An engine and its generator are bolted into one unit and lowered by crane into a set. The generator's round frame needs a lifting point on top.

- The frame is a steel tube, 576 mm outside with an 8 mm wall. Its axis is level.
- The unit weighs 2,150 kg. It hangs from this point and from the engine's front eye, 1,702 mm away. The centre of mass lies 1,093 mm from the front eye, so this point takes 2,150 × 1,093 / 1,702 = 1,381 kg, or 13.5 kN.
- A lifting beam keeps the pull vertical.
- The shackle needs a 40 mm hole.
- Lengthwise, the point lies about 437 mm behind the engine's flywheel housing. A panel fitted later stands at 473 mm.
- It stays on the frame for life, inside a ventilated housing.
- 300 are made a year.

A single plate standing across the frame does this job. The pull is vertical and lies in the plate's plane, so there is nothing to bend it sideways.

I cut it by laser from 15 mm S235, which welds readily to the frame. Its lower edge follows the 288 mm radius of the tube and is about 133 mm wide, so the load spreads along the wall. From there the sides taper to a rounded head of 40 mm radius. There are no sharp corners for a sling to catch.

The 40 mm hole is centred 45 mm above the frame, which leaves 25 mm below it for the shackle. Beside the hole two strips of 20 × 15 mm remain: 13,500 / 600 = 22.5 MPa, about a tenth of yield. I keep that margin because a crane can jerk.

At 15 mm thick, the plate leaves 28 mm to the panel behind it. It is painted after welding.

The part in CadQuery (millimetres):

```python
"""Lifting eye. The origin lies on the frame's axis, in the plate's face toward the engine; y points up, and z away from the engine."""

from math import sqrt
import cadquery as cq

FRAME_BORE = 560
FRAME_T = 8
FRAME_R = FRAME_BORE / 2 + FRAME_T
EYE_T = 15

FOOT_Y, FOOT_R = FRAME_R - 30, 70
HEAD_Y, HEAD_R = FRAME_R + 45, 40

# direction from each centre to where the straight flank touches its round
ny = (FOOT_R - HEAD_R) / (HEAD_Y - FOOT_Y)
nx = sqrt(1 - ny**2)

result = (
    cq.Workplane("XY")
    .moveTo(FOOT_R * nx, FOOT_Y + FOOT_R * ny)
    .lineTo(HEAD_R * nx, HEAD_Y + HEAD_R * ny)
    .threePointArc((0, HEAD_Y + HEAD_R), (-HEAD_R * nx, HEAD_Y + HEAD_R * ny))
    .lineTo(-FOOT_R * nx, FOOT_Y + FOOT_R * ny)
    .threePointArc((0, FOOT_Y - FOOT_R), (FOOT_R * nx, FOOT_Y + FOOT_R * ny))
    .close()
    .extrude(EYE_T)
    .pushPoints([(0, 0)])
    .circle(FRAME_R)
    .cutThruAll()
    .pushPoints([(0, HEAD_Y)])
    .circle(40 / 2)
    .cutThruAll()
)
```
